The load floor of a small outdoor cargo vehicle also roofs its hull against rain, and carries 1,500 N of spread cargo; 100 are made a year. With x from the centreline and y from the hull's rear edge, it lies on a gasket over M6 rivet nuts at x ±341 (ten a side, 129 mm apart from y 166) and at x ±68 and ±204 in end rows at y 166 and 1,327, and on two padded cross members at y 490 and 880; room is 720 mm wide, from y 148 to 1,352. A battery of 400 × 240 mm centred at y 685 must lift out through it, with fuses reaching up to 252 mm from the centreline and strap screws 141 mm fore and aft of the battery's centre within reach, under a hatch held by sixteen M6 rivet nuts on a 586 × 340 mm rectangle about that centre, five equal spaces along and three across.

A flat sheet is enough, because hull flanges and cross members do the stiffening. I choose 2.5 mm 5052 aluminium, laser cut and painted: it is light and doesn't rust where cargo scrapes the paint.

The largest bay, ahead of the front cross member, is about 417 × 656 mm. With 1,500 N spread over it, plate bending gives 78 MPa against a yield of about 190. The sag is up to 13 mm by linear theory. A full load on one small foot would dent this bay, so footed loads belong elsewhere.

The sheet measures 712 × 1,193 mm with 8 mm corners. Its opening, 560 × 314 mm, clears battery, fuses and strap screws, and stays between the cross members. The 28 fixing holes are 8 mm for M6 screws, so that a long row still lines up after welding. The hatch's rivet nuts get 9 mm holes.

The model, in FreeCAD:

```python
"""Deck."""

import FreeCAD as App
import Part
from FreeCAD import Vector

SIDES = (-1, 1)  # left, right
RIVET_NUT = (9, 18)
CROSS_YS = (490, 880)
DECK_W = 712
DECK_T = 2.5
DECK_FROM = 150
DECK_TO = 1343
DECK_SCREW_X, DECK_SCREW_Y, DECK_PITCH, DECK_END_PITCH = 341, 166, 129, 136
SIDE_SCREWS = [(s * DECK_SCREW_X, DECK_SCREW_Y + k * DECK_PITCH) for s in SIDES for k in range(10)]
REAR_SCREWS, FRONT_SCREWS = ([((k - 1.5) * DECK_END_PITCH, y) for k in range(4)] for y in (DECK_SCREW_Y, SIDE_SCREWS[-1][1]))
DECK_SCREWS = SIDE_SCREWS + REAR_SCREWS + FRONT_SCREWS
COVER_Y = sum(CROSS_YS) / 2
COVER_OPENING = (560, 314)
COVER_LAP = 26
COVER = [size + 2 * COVER_LAP for size in COVER_OPENING]
COVER_SPANS = (5, 3)  # between the screws of a long and of a short edge
COVER_SCREWS = [((i / COVER_SPANS[0] - 0.5) * (COVER[0] - COVER_LAP), COVER_Y + (j / COVER_SPANS[1] - 0.5) * (COVER[1] - COVER_LAP))
                for j in range(COVER_SPANS[1] + 1) for i in range(COVER_SPANS[0] + 1) if i in (0, COVER_SPANS[0]) or j in (0, COVER_SPANS[1])]


def holes(d, spots):
    return [Part.makeCylinder(d / 2, DECK_T, Vector(x, y, 0)) for x, y in spots]


DECK, DECK_Y = (DECK_W, DECK_TO - DECK_FROM), (DECK_FROM + DECK_TO) / 2


def panel(size, y, screws=(), hole=8):
    width, length = size
    shape = Part.makeBox(width, length, DECK_T, Vector(-width / 2, y - length / 2, 0))
    corners = [e for e in shape.Edges if abs(e.Vertexes[0].Z - e.Vertexes[1].Z) > DECK_T / 2]
    shape = shape.makeFillet(8, corners)
    if screws:
        shape = shape.cut(holes(hole, screws))
    return shape


deck = panel(DECK, DECK_Y, DECK_SCREWS)
deck = deck.cut(panel(COVER_OPENING, COVER_Y))
deck = deck.cut(holes(RIVET_NUT[0], COVER_SCREWS))

result = deck
Part.show(result)
```
